- Purpose: the pivot on which a mower blade swings under its rotating carrier.
- Datum: the carrier's flat underside. An M12 countersunk screw, with a 90° head 26.9 mm across, threads into the carrier and clamps this part against it.
- The blade's root is 5 mm thick and has a 28.4 mm hole. It must stay free to swing.
- The blade's cutting edge runs 14 mm below its root. Nothing here may reach as low as that.
- Load: 7,600 N outward on the pivot at 2,300 rpm, with blows when the blade meets a stone.
- Sand and wet grass get into the joint, and it is not greased.
- 600 a year.

If the blade swung directly on the screw, 7,600 N would press its thread at 7,600 / (12 x 5) = 127 MPa. A 28 mm bush lowers that to 54 MPa and keeps the wear off the screw.

The body is 6 mm long, so the clamped bush leaves the 5 mm blade 1 mm of play. Below it, a 42 mm flange, 3 mm thick, holds the blade up with nearly 7 mm of overlap all round.

The screw's head sinks flush into the flange. The countersink runs 7.3 mm deep, through the flange and into the body, and leaves a short 12.25 mm bore. The lowest face is 9 mm below the carrier, well above the cutting edge.

Sand and blows call for a hard but tough surface: C45, turned from bar, then hardened to 38 HRC and zinc plated.

The part in build123d (millimetres):

```python
"""Blade bush. The flange's upper face is z = 0, and the carrier's underside is z = 6."""

from build123d import *

BLADE_BOLT_HEAD = 26.9
BLADE_BUSH = (28, 12.25, 6)
BLADE_BUSH_FLANGE = (42, 3)


def half_section(*points):
    """The sketch (radius, height) of a round piece, to revolve about z."""
    with BuildSketch(Plane.XZ) as profile:
        Polygon(*points, align=None)
    return profile.sketch


def blade_bush_profile():
    (body, _, length), (flange, thick) = BLADE_BUSH, BLADE_BUSH_FLANGE
    return [(flange / 2, -thick), (flange / 2, 0), (body / 2, 0), (body / 2, length - 0.5), (body / 2 - 0.5, length)]


def blade_bush_sink():
    """The seat of an ISO 10642 head, which ends flush with the flange."""
    head, bore, face = BLADE_BOLT_HEAD / 2, BLADE_BUSH[1] / 2, -BLADE_BUSH_FLANGE[1]
    return [(head, face), (bore, face + head - bore)]


with BuildPart() as bush:
    revolve(half_section(*blade_bush_sink()[::-1], *blade_bush_profile(), (BLADE_BUSH[1] / 2, BLADE_BUSH[2])), Axis.Z)

result = bush.part
```
